This pinion takes the drive for half of a pool robot's brush from a ring gear inside the track wheel. The ring has 82 internal teeth of module 1.5 and 20°, its tooth spaces widened by 0.15 mm, and its axis is 48 mm away. Measured outward from the track frame's inner face, the ring's teeth run from 5.5 to 13.5 mm and end at a wall. The brush hub offers a shoulder at 4.5 mm, then a hexagon 15.0 mm across flats up to 10.2 mm, with a hole in its end for a 3.5 mm screw. It turns at 113 rpm in pool water with fine grit; a jammed brush loads it with 1.27 N m. Plan for 60,000 a year.

Centre distance fixes the tooth count: 82 − 2 x 48 / 1.5 = 18. Thinning the teeth by 0.15 mm brings the backlash to 0.3 mm, which lets grit through.

The pinion is 8 mm wide, from the hub's shoulder to 12.5 mm, so it stays 1 mm off the ring's wall and meshes over 7 mm. A jam puts 1.27 N m / 13.5 mm = 94 N on a tooth, or 94 / (7 x 1.5 x 0.31) = 29 MPa at its root. PBT-GF30 carries that easily, and takes up little water, so the mesh doesn't tighten as nylon's would.

A hexagonal socket with 0.08 mm of clearance carries the torque. About 2.9 mm of plastic is left between its corners and the tooth roots. The socket ends in a 2.3 mm floor with a 3.9 mm hole, on which the screw clamps the pinion to the hub. All of it draws along the axis, so a two-part injection mould is enough.

The part in FreeCAD (millimetres):

```python
"""Brush pinion."""

import math
import FreeCAD as App
import Part
from FreeCAD import Vector

LARGE = 3.5  # thread-forming screws
CLEAR = {LARGE: 3.9}
PINION_IN = 4.5
GEAR_FACE = 8
MODULE = 1.5
PINION_TEETH = 18
BACKLASH = 0.3
BRUSH_HEX = 15


def gear_wire(teeth, z, addendum=1.0, dedendum=1.25, thicker=-BACKLASH / 2):
    """Involute teeth of 20 degrees, the first on +x."""
    pitch = MODULE * teeth / 2
    base = pitch * math.cos(math.radians(20))
    tip, root = pitch + addendum * MODULE, pitch - dedendum * MODULE

    def roll(r):
        a = math.acos(min(base / r, 1))
        return math.tan(a) - a

    def half(r):
        return (math.pi * MODULE / 2 + thicker) / (2 * pitch) + roll(pitch) - roll(r)

    def at(r, way, turn):
        t = 2 * math.pi * turn / teeth + way * half(r)
        return Vector(r * math.cos(t), r * math.sin(t), z)

    edges, low = [], max(base, root)
    for k in range(teeth):
        flanks = [[at(r, way, k) for r in (low, (low + tip) / 2, tip)] for way in (-1, 1)]
        edges += [
            Part.Arc(*flanks[0]).toShape(),
            Part.LineSegment(flanks[0][2], flanks[1][2]).toShape(),
            Part.Arc(*flanks[1][::-1]).toShape(),
        ]
        floor = [flanks[1][0]]
        if root < base:
            floor += [at(root, 1, k), at(root, -1, k + 1)]
        floor.append(at(low, -1, k + 1))
        edges += [Part.LineSegment(a, b).toShape() for a, b in zip(floor, floor[1:])]
    return Part.Wire(edges)


def hexagon(flats, z0, z1):
    r = flats / math.sqrt(3)
    points = [Vector(r * math.cos(math.radians(60 * k)), r * math.sin(math.radians(60 * k)), z0) for k in range(6)]
    return Part.Face(Part.makePolygon(points + points[:1])).extrude(Vector(0, 0, z1 - z0))


HEX_END = PINION_IN + GEAR_FACE - 2.3

pinion = Part.Face(gear_wire(PINION_TEETH, PINION_IN)).extrude(Vector(0, 0, GEAR_FACE))
pinion = pinion.cut(hexagon(BRUSH_HEX + 0.08, 0, HEX_END))
pinion = pinion.cut(Part.makeCylinder(CLEAR[LARGE] / 2, 20))

result = pinion
Part.show(result)
```
